- Joins the first joint of a robot arm to the next link.
- Datum: the output flange's front face, flush with the fixed housing round it, which this part must clear.
- Flange: a 49.99 mm register, 9 long, behind the datum; eight M6 threads on a 41 circle from 0°; two 4 mm dowels on it at 22.5° and 202.5°, standing out 5.
- The bearing's inner ring carries a shim, picked in steps of 0.01 to suit each bearing and this part; its face lies nominally 9.70 behind. It must be nipped by 0.02.
- A seal for a 58 shaft runs 0 to 5 behind.
- Link: bore 122, from 0.5 in front to a shoulder at 13.5; eight radial M4 screws at 7, from 22.5°, reaching in 8.7; a notch for a 4 mm key at 0°.
- Leads need a 20 mm way through.
- Peak torque 260 N·m; the next joint, whose axis crosses this one's at right angles, also tilts the part with up to 260 N·m; 150 a year.

A peak of 260 N·m at the small 41 mm circle sets the strength. With a friction of 0.15, each M6 must clamp with 260 / (0.0205 x 8 x 0.15) = 10.6 kN, so the metal under the heads works hard. I choose 7075-T6 and leave 7 mm there. An M6 of class 8.8 gives only about 10 kN, so the screws are of class 12.9. The two dowels back up the friction. The tilt takes at most 4 x 260 / (8 x 0.041) = 3.2 kN off the clamp at one screw, so the face stays shut.

The hub is turned as a disc with a skirt. The disc is 121.85 across, slips into the link's bore and ends at its shoulder; it starts 0.8 in front of the fixed housing. At its rim the torque puts 0.53 kN on each M4, and the tilt up to 4 x 260 / (8 x 0.122) = 1.07 kN along the joint's axis. Together that is 1.2 kN; an M4 of class 8.8 shears at about 4 kN.

The skirt does three jobs. Its 50 mm bore centres on the flange, its 58 mm outside carries the seal's lip, and its end, 9.72 behind the face, nips the bearing's ring. Anodising gives the lip a wear surface. A 22 mm hole with a broad chamfer lets the leads through.

The model, in OpenSCAD:

```openscad
// Output hub 32 x 122. Its skirt is centred on the output flange, clamps the bearing's inner ring through the shim, and carries the seal's lip.

$fn = 96;
eps = 0.01;

SLIP = 0.04;  // off the shaft, where a spigot slides home or is glued
SLIP_WIDE = 0.15;  // the same, over 100 across or in a milled seat
LEAD = 0.5;  // lead-in chamfer
BREAK = 0.3;  // the same where a narrow face must bear
PITCH = 0.7;  // M4
TAP_DRILL = 3.3;
CLEAR = 6.6;  // M6
HEAD = 10;  // ISO 4762
POINT = 140;

// Where a link's bore slips over the hub and is held by radial screws under a band; z = 0 on the face behind it.
BAND_T = 0.4;
SCREW_SINK = 0.3;  // heads lie this far under the band
KEY_PIN = [4, 10];  // diameter, length
seam_d = 130;
seam_bore = 122;
seam_depth = 13.5;  // the bore's shoulder
seam_screw = 4;
seam_length = 12;
seam_count = 8;
seam_row = 7;  // the screws' height
seam_clock = 22.5;  // the first screw's angle from the key
seam_wall = (seam_d - 2 * BAND_T - seam_bore) / 2;

// The joint drive. z = 0 on the housing's face, the output toward +z.
wall = 10;  // the housing's front wall
seal_bore = 58;
roller_bore = 50;  // crossed roller bearing
roller_width = 13;
lip = 8;  // from that bearing to the cup
cup_floor = 4;
hub_circle = 41;
hub_screw_length = 16;
hub_screw_count = 8;
hub_pin = [4, 40];  // diameter, length
shaft_d = 30;
tube_d = shaft_d - 5;
tube_bore = tube_d - 3;
tube_chamfer = 1.5;
skirt_chamfer = 0.8;
z_roller = -wall;
z_cup = z_roller - roller_width - lip;

HUB_GAP = 0.8;
SHIM_T = 0.3;
NIP = 0.02;
HUB_GRIP = 9;  // how far the hub's screws reach into the output flange

skirt = z_roller + SHIM_T - NIP;
hub_head_z = hub_screw_length - HUB_GRIP;
seam_grip = seam_length + SCREW_SINK - seam_wall;

// A blind hole with its mouth at z = 0 and z out of the metal.
module blind_hole(d, depth, tap = 0, thread = 0) {
    wide = max(d, tap) / 2;
    rotate_extrude()
        polygon([
            [0, LEAD],
            [wide, LEAD],
            if (tap > 0) each [[wide, -thread], [d / 2, -thread]],
            [d / 2, -depth],
            [0, -depth - d / 2 / tan(POINT / 2)]
        ]);
}

// Blind thread for a screw that reaches in by grip.
module tapped(size, grip) {
    blind_hole(TAP_DRILL, round(10 * (grip + 3.2 * PITCH)) / 10,
               size, round(10 * (grip + 1.6 * PITCH)) / 10);
}

// Places on a bolt circle.
module circle_of(d, count, z, start = 0, step = 0) {
    for (k = [0 : count - 1])
        rotate([0, 0, start + 360 * k / count])
            translate([d / 2, 0, z])
                children();
}

// Places on a cylinder, looking outward.
module round_about(d, count, z, start = 0) {
    circle_of(d, count, z, start)
        rotate([0, 90, 0])
            children();
}

module hub_profile() {
    rim = (seam_bore - SLIP_WIDE) / 2;
    seal = seal_bore / 2;
    tube = tube_bore / 2;
    flange = roller_bore / 2;
    polygon([
        // outside
        [rim - BREAK, seam_depth],
        [rim, seam_depth - BREAK],
        [rim, HUB_GAP + BREAK],
        [rim - BREAK, HUB_GAP],
        [seal, HUB_GAP],
        [seal, skirt + skirt_chamfer],
        [seal - skirt_chamfer, skirt],
        // inside
        [flange + LEAD, skirt],
        [flange, skirt + LEAD],
        [flange, 0],
        [tube, 0],
        [tube, seam_depth - tube_chamfer],
        [tube + tube_chamfer, seam_depth]
    ]);
}

module hub_screw_hole() {
    translate([0, 0, -eps])
        cylinder(d = CLEAR, h = seam_depth + eps);
    translate([0, 0, hub_head_z])
        cylinder(d = HEAD + 0.5, h = seam_depth - hub_head_z + LEAD);
}

difference() {
    rotate_extrude($fn = 384)
        hub_profile();

    // front
    circle_of(hub_circle, hub_screw_count, 0)
        hub_screw_hole();

    // rim
    round_about(seam_bore, seam_count, seam_row, seam_clock)
        tapped(seam_screw, seam_grip);
    round_about(seam_bore, 1, seam_row)
        blind_hole(KEY_PIN[0], KEY_PIN[1] + SCREW_SINK - seam_wall + 1);

    // rear
    circle_of(hub_circle, 2, 0, 180 / hub_screw_count)
        rotate([180, 0, 0])
            blind_hole(hub_pin[0] + SLIP / 2, hub_pin[1] + z_cup - cup_floor + 1);
}
```
